Job: close the top of the funnel that gathers swept dirt from the full width of a brush head into a suction hose.

Coordinates: x forward from the drive axle, y from the centreline, z above the floor.

Two stainless sheets, 1.5 mm thick, form the funnel's back and front. Both have the same gabled top edge: level at z 190 between y -36 and 36, then falling straight to z 112 at y 203 on each side. The front sheet is upright, its outer face at x 226. The back sheet leans: its edge is at x 173 at the top and about x 194 at the ends. End plates close the sides at y 203.

The hose's tube, 50 mm outside and 47 mm inside, stands upright at x 199, y 0. Loads are only suction and the hose's pull. Wet grit passes through. The joints must be airtight. 300 a year.

The roof follows a gable with three straight runs, so one strip with two bends does it. It is laser-cut from 1.5 mm stainless 304, like the sheets it is welded to, so the edges melt evenly and grit and water do not rust it.

The level middle is 72 mm wide and 56 mm long, from x 171 to 227. That leaves 3 mm before and behind the 50 mm tube for its weld. The hole is 47 mm, flush with the tube's bore, so no ledge catches litter.

The wings fall at 25 degrees. Their rear edges are cut at a slant, from the full 56 mm down to 35 mm at the ends, to follow the leaning back sheet. Each wing's lower corner ends 0.6 mm short of the end plate. The square-cut edge then meets the plate with its upper corner and does not jam.

CAD program (build123d, mm):

```python
"""Funnel roof. Lies on the top edges of the funnel's back and front sheets."""

import math
from build123d import *

CUT = Mode.SUBTRACT


def course(points, r=0, closed=False):
    """Lines and arcs through corners (u, v) or (u, v, radius); r rounds those that give none."""
    corners, ends, count = [Vector(p[0], p[1]) for p in points], [], len(points)
    for k, corner in enumerate(corners):
        radius = (points[k][2] if len(points[k]) > 2 else r) * (closed or 0 < k < count - 1)
        if not radius:
            ends.append([corner])
            continue
        back, on = (corners[k - 1] - corner).normalized(), (corners[(k + 1) % count] - corner).normalized()
        half = math.radians(back.get_angle(on)) / 2
        run = radius / math.tan(half)
        ends.append([corner + back * run, corner + (back + on).normalized() * (radius / math.sin(half) - radius), corner + on * run])
    edges = []
    for k, here in enumerate(ends):
        if len(here) == 3:
            edges.append(Edge.make_three_point_arc(*here))
        if (closed or k < count - 1) and (ends[(k + 1) % count][0] - here[-1]).length > 1e-6:
            edges.append(Edge.make_line(here[-1], ends[(k + 1) % count][0]))
    return edges


def outline(points, r=0):
    """The face inside a closed course."""
    face = Face(Wire(course(points, r, closed=True)))
    return face if face.normal_at().Z > 0 else -face


def across(x):
    """Sketch plane (y, z) at x, facing forward."""
    return Plane.YZ.offset(x)


def bore(points, d, plane=Plane.XY, depth=None):
    """Holes at points of a plane: through, or to a depth behind it."""
    with Locations(*(plane.location * Pos(u, v, -(depth or 0) / 2) for u, v in points)):
        Cylinder(d / 2, depth or 2000, mode=CUT)


def beside(path, offset):
    """A line of points moved to its left."""
    points = [Vector(p[0], p[1]) for p in path]
    normals = [Vector(a.Y - b.Y, b.X - a.X).normalized() for a, b in zip(points, points[1:])]
    pairs = zip([normals[0], *normals], [*normals, normals[-1]])
    return [tuple(p + (a + b) * (offset / (1 + a.dot(b))))[:2] for p, (a, b) in zip(points, pairs)]


def folded(path, t, r):
    """The section of a sheet t thick that lies left of path, with bends of inside radius r."""
    turns = [(b[0] - a[0]) * (c[1] - b[1]) - (b[1] - a[1]) * (c[0] - b[0]) for a, b, c in zip(path, path[1:], path[2:])]
    near = [0, *(r + t * (turn > 0) for turn in turns), 0]
    far = [0, *(r + t * (turn < 0) for turn in turns), 0]
    return outline([(*p, q) for p, q in zip(path, near)] + [(*p, q) for p, q in zip(beside(path, t), far)][::-1])


HOSE_X = 199
HOSE_D = 50
SPIGOT_WALL = 1.5
END_Y = 203
HOOD_T = 1.5
HOOD_X, THROAT_X, FUNNEL_X, FUNNEL_Y, FUNNEL_Z = (106, 226), 196, 173, 36, (112, 190)
GABLE = [(-END_Y, FUNNEL_Z[0], 0), (-FUNNEL_Y, FUNNEL_Z[1], HOOD_T), (FUNNEL_Y, FUNNEL_Z[1], HOOD_T), (END_Y, FUNNEL_Z[0], 0)]

slope = math.atan2(FUNNEL_Z[1] - FUNNEL_Z[0], END_Y - FUNNEL_Y)
short, rear, length = HOOD_T * math.sin(slope), FUNNEL_X - 2, (END_Y - FUNNEL_Y) / math.cos(slope)
end = (END_Y - short, FUNNEL_Z[0] + short * math.tan(slope))
side = Plane((0, FUNNEL_Y, FUNNEL_Z[1]), (1, 0, 0), (0, math.sin(slope), math.cos(slope)))
scrap = Solid.extrude(side.offset(-1) * outline([(rear, 4), (THROAT_X - 4, length), (rear, length)]), side.z_dir * 4)
with BuildPart() as roof:
    extrude(across(rear) * folded([(-end[0], end[1]), *(p[:2] for p in GABLE[1:3]), end], HOOD_T, HOOD_T), HOOD_X[1] + 1 - rear, dir=(1, 0, 0))
    add([scrap, scrap.mirror(Plane.XZ)], mode=CUT)
    bore([(HOSE_X, 0)], HOSE_D - 2 * SPIGOT_WALL)

result = roof.part
```
